- Closes the hole through which a cook lights a grill, and swings aside by hand.
- The hole is 30 mm across, in an upright 1.2 mm panel; its centre is the datum.
- A pivot is available 32 mm straight above: a shoulder 6 mm in diameter and 1.6 mm long.
- Air slots begin 34 mm to either side and must stay open while the cover hangs shut.
- Control knobs, 58 mm across, are centred 75.75 mm to either side at the hole's height. Their backs stand 5 mm off the panel.
- It must fall shut by itself and give a fingertip something to push.
- Outdoors, warm, greasy, often wiped.
- 1,200 pieces yearly.

A cover that hangs from a point above the hole closes by its own weight, so it needs no spring. I make it a teardrop: a 22 mm radius round the hole, which overlaps it by 7 mm, narrowing to 6 mm round the pivot. At 44 mm wide it leaves 12 mm to the air slots on each side.

It is 1.2 mm stainless 304, laser cut. On the 1.6 mm shoulder that leaves 0.4 mm of end play, and the 6.3 mm hole turns freely.

Both straight flanks are turned up 5.5 mm on a narrow die. They stiffen the piece and give a finger an edge from either side. The flanges end before the round part, which stays flat and thin enough to pass behind a knob.

CAD program (FreeCAD, mm):

```python
"""Lighting cover. The origin is on the pivot's axis, 32 mm above the datum; y is up.
The back lies at z = 0, and the flanges stand away from the panel."""

from math import asin, cos, degrees, radians, sin

import FreeCAD as App
import Part
from FreeCAD import Vector

T = 1.2
PIVOT_RISE = 32
COVER_R = 22
COVER_TIP = 6

lean = asin((COVER_R - COVER_TIP) / PIVOT_RISE)
flank = PIVOT_RISE * cos(lean)

# Flat cover: two arcs joined by their common tangents
tip_x, tip_y = COVER_TIP * cos(lean), COVER_TIP * sin(lean)
end_x, end_y = COVER_R * cos(lean), COVER_R * sin(lean) - PIVOT_RISE
tip_right, tip_left = Vector(tip_x, tip_y, 0), Vector(-tip_x, tip_y, 0)
end_right, end_left = Vector(end_x, end_y, 0), Vector(-end_x, end_y, 0)
cover_wire = Part.Wire([
    Part.LineSegment(tip_right, end_right).toShape(),
    Part.Arc(end_right, Vector(0, -PIVOT_RISE - COVER_R, 0), end_left).toShape(),
    Part.LineSegment(end_left, tip_left).toShape(),
    Part.Arc(tip_left, Vector(0, COVER_TIP, 0), tip_right).toShape(),
])
cover = Part.Face(cover_wire).extrude(Vector(0, 0, T))

# Folded flange along one flank, bent with an inner radius of T
outer = COVER_TIP + 2 * T
bend = Vector(outer - 2 * T, -4, 2 * T)  # centre of the bend
diagonal = Vector(cos(radians(45)), 0, -sin(radians(45)))
p1 = Vector(0, -4, 0)
p2 = Vector(outer - 2 * T, -4, 0)
p3 = Vector(outer, -4, 2 * T)
p4 = Vector(outer, -4, 5.5)
p5 = Vector(outer - T, -4, 5.5)
p6 = Vector(outer - T, -4, 2 * T)
p7 = Vector(outer - 2 * T, -4, T)
p8 = Vector(0, -4, T)
flange_wire = Part.Wire([
    Part.LineSegment(p1, p2).toShape(),
    Part.Arc(p2, bend + diagonal * (2 * T), p3).toShape(),
    Part.LineSegment(p3, p4).toShape(),
    Part.LineSegment(p4, p5).toShape(),
    Part.LineSegment(p5, p6).toShape(),
    Part.Arc(p6, bend + diagonal * T, p7).toShape(),
    Part.LineSegment(p7, p8).toShape(),
    Part.LineSegment(p8, p1).toShape(),
])
flange = Part.Face(flange_wire).extrude(Vector(0, -(flank - 4), 0))
mirrored = flange.mirror(Vector(0, 0, 0), Vector(1, 0, 0))
flange.rotate(Vector(0, 0, 0), Vector(0, 0, 1), degrees(lean))
mirrored.rotate(Vector(0, 0, 0), Vector(0, 0, 1), -degrees(lean))

# Pivot hole
hole = Part.makeCylinder(6.3 / 2, 8, Vector(0, 0, -4))

result = cover.fuse(flange).fuse(mirrored).cut(hole).removeSplitter()
Part.show(result)
```
